- Three of these carry the inner edge of each sheet metal cover on a rack shuttle; there are two covers.
- Datum: the vertical face of the frame wall, at the height of two M5 threads that stand 44 mm apart, level with each other.
- The cover's underside lies 39.5 mm above those threads. One M6 screw comes down through it, 20 mm out from the wall.
- Nobody can reach under the cover to hold a nut.
- A fitter who leans on the cover may put 300 N on one bracket, at its screw.
- Indoors, dry. 1,800 a year.

A 300 N push, 20 mm out from a wall, is small enough for folded sheet. One blank of 2 mm 5052 is laser-cut, and two webs and the top are bent up from it. No welding is needed.

The top is 76 wide and reaches 34 from the wall. At its bend, 300 N with a lever of 18 give 300 × 18 × 6 / (76 × 2²) = 107 MPa, well under the sheet's yield of about 190. A clinch nut pressed in from below gives the M6 screw its thread, so no hand is needed underneath.

The two webs stiffen the back plate, which is 90 wide over them. They taper toward the bottom and end below the top, so that each bends freely. The wall holes are 6 mm for M5 screws, which lets the bracket be shifted to meet the cover's hole.

CAD program (CadQuery, mm):

```python
"""Cover bracket. A gusset on the wall that carries the cover. The wall's face is x = 0; heights are the shuttle's, with the wall's two M5 threads at z = 285."""

import cadquery as cq

WALL_X = 324
WALL_T = 10
BAY_X = WALL_X + WALL_T
THIN = 1.5
SHEET = 2
COVER_TOP = 326
COVER_SCREW_X = 354
GUSSET_W, GUSSET_REACH, GUSSET_ZS, GUSSET_SCREWS, GUSSET_SCREW_Z = 90, 78, (240, 282, 318), 44, 285
CLEAR = {2: 2.2, 3: 3.4, 4: 4.5, 5: 5.5, 6: 6.6, 10: 10.2}
CLINCH = {4: (5.4, 7.9, 2), 6: (8.7, 11, 4)}  # shank, body, height
BOTH = (-1, 1)

bend, (low, knee, high) = 2 * SHEET, GUSSET_ZS
side, top = GUSSET_W / 2, COVER_TOP - THIN
half = side - bend

# The back and its two webs, as a bent channel
channel = (
    cq.Workplane("XY", origin=(0, 0, low))
    .moveTo(GUSSET_REACH, -side)
    .lineTo(bend, -side)
    .tangentArcPoint((0, -half), relative=False)
    .lineTo(0, half)
    .tangentArcPoint((bend, side), relative=False)
    .lineTo(GUSSET_REACH, side)
    .lineTo(GUSSET_REACH, side - SHEET)
    .lineTo(bend, side - SHEET)
    .tangentArcPoint((SHEET, half), relative=False)
    .lineTo(SHEET, -half)
    .tangentArcPoint((bend, SHEET - side), relative=False)
    .lineTo(GUSSET_REACH, SHEET - side)
    .close()
    .extrude(high - low)
)

# The webs' outline, seen from the side
web = (
    cq.Workplane("XZ")
    .polyline([(0, low), (bend + 10, low), (GUSSET_REACH, knee), (GUSSET_REACH, high), (0, high)])
    .close()
    .extrude(side, both=True)
    .edges("|Y and (not <X)")
    .fillet(4)
)

# The top flange, under the cover
flange = (
    cq.Workplane("XZ")
    .moveTo(0, high)
    .lineTo(0, top - bend)
    .tangentArcPoint((bend, top), relative=False)
    .lineTo(bend + 30, top)
    .lineTo(bend + 30, top - SHEET)
    .lineTo(bend, top - SHEET)
    .tangentArcPoint((SHEET, top - bend), relative=False)
    .lineTo(SHEET, high)
    .close()
    .extrude(half - 3, both=True)
    .edges("|Z and >X")
    .fillet(4)
)

wall_holes = (
    cq.Workplane("YZ")
    .pushPoints([(way * GUSSET_SCREWS / 2, GUSSET_SCREW_Z) for way in BOTH])
    .circle((CLEAR[5] + 0.5) / 2)
    .extrude(SHEET)
)
clinch_hole = (
    cq.Workplane("XY", origin=(COVER_SCREW_X - BAY_X, 0, top))
    .circle(CLINCH[6][0] / 2)
    .extrude(-SHEET)
)

result = channel.intersect(web).union(flange).cut(wall_holes).cut(clinch_hole)
```
